Design the seat for a polyurethane stop buffer that ends the swing of a robot's wheel suspension.

The buffer is 40 mm in diameter and has an M8 stud 10 mm long. Take its axis as datum. An upright steel plate, at least 22 mm higher than the floor except at an R6 corner at one end, stands with its face 25.8 mm to one side; it is there to carry the load. The chassis floor below is only 4.76 mm sheet and should not be counted on.

- Load: up to 15 kN straight down through the buffer, rarely, when a wheel drops into a hole.
- The buffer's whole face must be supported.
- One shape for all six places in the robot.
- 1,800 a year; indoor use.

The seat is a short bracket fixed along one edge. Its moment at the upright plate is 15 kN × 25.8 mm = 387 N m. Over a 40 mm width, 12.7 mm of plate gives 387,000 / (40 × 12.7²/6) = 360 MPa. That just passes the yield of S355 (355 MPa) at the surface; the full section gives way only at 355 × 40 × 12.7²/4 = 573 N m. This is enough for a rare stop, and whatever the floor carries is extra.

The outline is the buffer's own 40 mm square, lengthened on one side to 25.8 mm so that its straight edge meets the upright plate for welding. The two free corners have R8.

The seat lies on the floor, so only the top of that edge can be welded to the upright plate. The load tips the seat about its lower edge and pulls at the weld with 387,000 / 12.7 = 30.5 kN; with the 15 kN of shear that makes 34 kN. The buffer's rim stands only 25.8 − 20 = 5.8 mm from the upright plate, so the weld may reach no more than 5 mm onto the seat. A plain fillet of 5 mm leg is too weak: its throat of 3.5 × 40 = 140 mm² bears 243 MPa, where about 240 MPa is allowed in S355. So the top of that edge, drawn square, must be bevelled 5 mm at 45°, and the weld must fill the bevel and end in a fillet of 5 mm leg, over the full 40 mm. Its throat is then 7 mm; with 2 mm taken off for the root, 5 × 40 = 200 mm² is left. The pull now acts about 10 mm above the lower edge and is 38.7 kN, or 41.5 kN with the shear, which makes 208 MPa.

The M8 thread goes right through the 12.7 mm, so the 10 mm stud is held over its full length. The blank is laser cut, bevelled and tapped in a jig before welding. It is symmetrical about its long axis, so half a turn makes it fit the other side of the robot.

CAD program (FreeCAD, mm):

```python
"""Buffer seat. It lies on the floor, with its -x edge against the upright plate; the buffer's axis is z."""

import FreeCAD as App
import Part
from FreeCAD import Vector

PLATE_T = 12.7
ROCKER_X = 362
BEAM_T = 19.05
ROCKER_T = BEAM_T  # rocker and beam are the suspension's moving arms, cut from the same plate
ROCKER_MID = ROCKER_X + ROCKER_T / 2
BUFFER_D = 40
ARM_X = 333
SEAT_OUT = ROCKER_MID - ARM_X - PLATE_T

r = BUFFER_D / 2
seat = Part.makeBox(SEAT_OUT + r, 2 * r, PLATE_T, Vector(-SEAT_OUT, -r, 0))
corners = [e for e in seat.Edges if e.CenterOfMass.x > r - 0.01 and e.BoundBox.ZLength > PLATE_T / 2]
seat = seat.makeFillet(8, corners)
seat = seat.cut(Part.makeCylinder(4, PLATE_T))

result = seat
Part.show(result)
```
